Each arm of a racing quadcopter carries one motor and is the piece most often broken. One spare must fit all four corners, left and right. Datum: motor axis, x outward, −y toward the nose.

- Root: two M3 screws, 70 and 84 mm inboard, clamp it on a flat plate. Boards beside the root limit its width there to 15 mm.
- On the front pair, the craft's centre plane cuts the arm's axis 89.8 mm inboard, at 50.5°, and lies less far inboard on the nose side. The arm may not cross it.
- Motor: four M3 threads on a 16 mm circle, at 45° to the arm. Two opposite ones are enough.
- On the axis, a 6 mm washer and a screw head turn, reaching 1.35 mm below the motor's seat.
- The spinning rotor is 28.2 mm across and should not be first to hit a gate.
- Loads: 10.3 N upward, 0.12 N m about the motor axis.
- 4,000 a year, cheap to replace.

A piece that is used up in crashes should be cheap sheet with a flat outline. I rout it from 5 mm phenolic laminate. Every hole runs straight through with no countersink, so turning the arm over makes the left-hand one.

The worst section is at the 70 mm hole, where 12.1 mm of width less the 3.2 mm hole leaves 8.9 mm. The stress is 10.3 × 70 / (8.9 × 25 / 6) = 19 MPa, against 100 MPa or more for the laminate. The arm tapers to about 9 mm near the motor, where the moment is small. It will flex about 1.5 mm at full thrust, and a hard crash will break it.

The motor pad has two lobes on one diagonal, just for the two screws used. A 7.2 mm hole on the axis clears the turning washer by 0.6 mm all round. The tip reaches 19 mm out, 5 mm beyond the rotor, and so takes a knock before the rotor does. The root end is cut at a slant along the centre plane.

The part in FreeCAD (millimetres):

```python
"""Arm. One shape for all four; the left arms are turned over."""

import math
import FreeCAD as App
import Part
from FreeCAD import Vector

M3_HOLE = 3.2
ARM_T = 5
OUTER_HOLE, INNER_HOLE = 70, 84  # from the motor axis
ARM_OUTLINE = [
    (-84.2, -6.5, 0.5), (-16.5, -4.5, 9), (-8.6, -11.8, 4), (-1, -7.5, 12), (7, -5.8, 5), (12, -8.7, 2), (19.5, -7, 1.5),
    (18.3, -0.2, 2), (11, 4.4, 2), (8.6, 12, 3.4), (-3, 5.6, 15), (-16.5, 4.5, 30), (-86, 6.5, 2), (-90.4, 1, 1),
]
TIP_HOLE_AT, TIP_HOLE_D = (14.4, -3.8), 5
RELIEF_D = 7.2  # room for the shaft's end screw and its washer
FOOT_R, FOOT_ANGLE = 16 / 2, 45  # 16 x 16 motor pattern: four M3 on a 16 mm circle, so one motor suits every corner


def polar(r, angle):
    return r * math.cos(math.radians(angle)), r * math.sin(math.radians(angle))


def outline(corners):
    """A face from corners (x, y, radius)."""
    points = [Vector(x, y, 0) for x, y, radius in corners]
    count = len(points)
    arcs = []
    for i, (x, y, radius) in enumerate(corners):
        corner = points[i]
        back = (points[i - 1] - corner).normalize()
        ahead = (points[(i + 1) % count] - corner).normalize()
        inward = (back + ahead).normalize()
        half = back.getAngle(ahead) / 2
        reach = radius / math.tan(half)
        arcs.append((
            corner + back * reach,
            corner + inward * (radius / math.sin(half) - radius),
            corner + ahead * reach,
        ))
    edges = []
    for i, (start, middle, end) in enumerate(arcs):
        edges.append(Part.Arc(start, middle, end).toShape())
        edges.append(Part.LineSegment(end, arcs[(i + 1) % count][0]).toShape())
    return Part.Face(Part.Wire(edges))


def hole(at, diameter):
    return Part.makeCylinder(diameter / 2, ARM_T + 2, Vector(at[0], at[1], -1))


FEET = [polar(FOOT_R, FOOT_ANGLE + 90 * k) for k in range(4)]
MOTOR_SCREWS = FEET[::2]

arm = outline(ARM_OUTLINE).extrude(Vector(0, 0, ARM_T))
holes = [hole(at, M3_HOLE) for at in [(-OUTER_HOLE, 0), (-INNER_HOLE, 0), *MOTOR_SCREWS]]
holes.append(hole(TIP_HOLE_AT, TIP_HOLE_D))
holes.append(hole((0, 0), RELIEF_D))

result = arm.cut(holes)
Part.show(result)
```
